- A guide robot's arms glow along their edge. This flat piece closes the inner side of an arm and brings the light out all round. One shape should serve both arms.
- Datum: the shoulder axis; first number to the rear, second up.
- The arm's inner edge is a smooth closed curve through (−119, −149), (−114, −122), (−96, −68), (−68, −6), (−35, 35), (2, 51), (33, 38), (40, −1), (18, −53), (−19, −100), (−55, −129), (−94, −151).
- The arm shaft's flange, 38 in diameter and 3 thick, lies against the arm on the axis. The torso passes close by, so nothing may stand proud of the flange.
- An LED strip, 90 × 8 × 2, is stuck to the side that faces the arm, in a hollow of the arm.
- Load: its own weight and a visitor's touch. Indoors.
- 160 a year.

Light from the strip has to travel inside the sheet and leave at its rim. It enters through a face, so clear acrylic would let it straight out through the other one; frosted acrylic scatters part of it toward the rim. How bright and even the rim then glows is still to be tried on one arm. Laser cutting gives the free curve without a tool.

The outline follows the arm's edge but stands out by about 3 mm all round. That narrow border is the part that people see lit; a piece cut flush with the arm would show only its edge.

Its thickness is 2 mm, 1 mm less than that of the shaft's flange. A 3 mm sheet would leave nothing for the glue or for the sheet's tolerance: cast sheet sold as 3 mm may measure 3.7 mm, and on 0.1 mm of glue it would stand 0.8 mm proud of the flange, which the brief forbids. Sheet sold as 2 mm measures at most 2.6 mm, and with 0.1 mm of glue it stays at least 0.3 mm below the flange. The hole is 38.6 mm, which leaves 0.3 mm round the flange: the shaft carries the arm, and the acrylic carries nothing.

There are no screw holes, as the sheet is glued to the arm's rim. Both faces are plain, so the same piece fits the left and the right arm.

CAD program (FreeCAD, mm):

```python
"""Arm light guide."""

import FreeCAD as App
import Part
from FreeCAD import Vector

LIGHT_GUIDE_T = 2  # cast sheet of up to 2.6, and its glue, stay below the shaft's 3 mm flange
ARM = [(-122, -152), (-117, -124), (-99, -68), (-70, -4), (-36, 38), (3, 54), (35, 40), (43, 0), (21, -54), (-17, -102), (-55, -132), (-96, -154)]
Z = Vector(0, 0, 1)


def closed(points):
    """The face inside a smooth closed curve."""
    curve = Part.BSplineCurve()
    curve.interpolate(Points=points, PeriodicFlag=True, Parameters=[float(i) for i in range(len(points) + 1)])
    return Part.Face(Part.Wire([curve.toShape()]))


part = closed([Vector(x, y, 0) for x, y in ARM]).extrude(Z * LIGHT_GUIDE_T)
part = part.cut(Part.makeCylinder(19.3, LIGHT_GUIDE_T))

result = part
Part.show(result)
```
